The first link of a rover's arm runs 400 mm from shoulder axis to elbow axis. Measured from the shoulder axis, the hinge fittings' spigots, both 59.94 mm across, fill 38 to 85 mm and 295 to 365 mm. Along one side, facing along the hinge axes, the spigots have M5 threads at 47, 76, 304 and 356 mm, and 5 mm dowels at 61.5 and 330 mm.

Inside lies a gearmotor with a cable wound round it, 58.4 mm across in all. The folded forearm takes all the room on its side beyond a plane through the elbow axis, at 23° to the link's own axis. The shoulder end bears 63 N m of bending in the vertical plane. Two links a year, light and smooth to the touch.

The motor and its cable need a bore above 58.4 mm, so I take drawn 6061-T6 tube of 63.5 mm with a 59.5 mm bore. The piece is 327 mm long and spans from one fitting's root to the other's.

Both ends are bored to 60 mm for the spigots, which leaves a 1.75 mm wall. The modulus there is 5,100 mm³, so 63 N m gives about 12 MPa, and stiffness and strength are ample. The holes lie near the neutral axis of that bending: four of 5.5 mm for screws and two reamed to 5.02 mm for the dowels, which set the angle.

At the elbow the tube is mitred along the 23° plane. On the folding side the cut reaches back about 75 mm from the elbow axis at the tube's outside, and 71 mm in its bore. The spigot still runs 34 mm into the closed bore behind it, and carries the bending across the opened end.

The model, in FreeCAD:

```python
"""Upper arm tube."""

import FreeCAD as App
import Part
from FreeCAD import Vector
from math import cos, radians, sin

TUBE_D = 63.5
ARM_BORE = 59.5
SOCKET_D = 60
TUBE_R = TUBE_D / 2
LEAD_IN = 0.5
TIGHT = 0.02
CLEAR = {3: 3.4, 4: 4.5, 5: 5.5}
UPPER_ARM = 400
DRIVE_MITRE = 23
ELBOW_LUGS = {"base": 35, "drive_end": 105}  # the spigot reaches 34 past the mitre, into the closed tube
SHOULDER_LUGS = {"base": 38, "driven_end": 85}
TUBE_DOWEL = (5, 10)


def outline(points):
    """A closed outline."""
    return Part.Face(Part.makePolygon([*points, points[0]]))


def section(*points):
    """Half of a round piece, as (radius, z) corners."""
    return outline([Vector(r, 0, z) for r, z in points])


def hole(d, depth, z):
    """A hole through the tube's wall on its +x side."""
    return Part.makeCylinder(d / 2, depth + 1, Vector(TUBE_R - depth, 0, z), Vector(1, 0, 0))


def spigot_holes(base, end):
    """Along a spigot in a tube: a screw, the dowel, a screw."""
    first, last = base + 9, end - 9
    return first, (first + last) / 2, last


def tube_mitre(start, way, angle):
    """The cut beside a hinge at z = start, as a triangle in y and z."""
    points = [(0, start), (130 * sin(radians(angle)), start + way * 130 * cos(radians(angle))), (130, start)]
    return outline([Vector(-TUBE_D, y, z) for y, z in points]).extrude(Vector(2 * TUBE_D, 0, 0))


def tube_holes():
    """Screw, dowel and screw at each end."""
    return [
        spigot_holes(SHOULDER_LUGS["base"], SHOULDER_LUGS["driven_end"]),
        [UPPER_ARM - x for x in spigot_holes(ELBOW_LUGS["base"], ELBOW_LUGS["drive_end"])],
    ]


def make_bored_tube():
    start, end = [
        [
            (ARM_BORE / 2, deep + 2),
            (SOCKET_D / 2, deep + 1),
            (SOCKET_D / 2, base + LEAD_IN),
            (SOCKET_D / 2 + LEAD_IN, base),
            (TUBE_R, base),
        ]
        for base, deep in (
            (SHOULDER_LUGS["base"], SHOULDER_LUGS["driven_end"]),
            (ELBOW_LUGS["base"], ELBOW_LUGS["drive_end"]),
        )
    ]
    profile = section(*start, *[(r, UPPER_ARM - z) for r, z in end[::-1]])
    return profile.revolve(Vector(0, 0, 0), Vector(0, 0, 1), 360)


part = make_bored_tube()
part = part.cut(tube_mitre(UPPER_ARM, -1, DRIVE_MITRE))
for first, dowel, last in tube_holes():
    for z in (first, last):
        part = part.cut(hole(CLEAR[5], 4, z))
    part = part.cut(hole(TUBE_DOWEL[0] + TIGHT, 4, dowel))

result = part
Part.show(result)
```
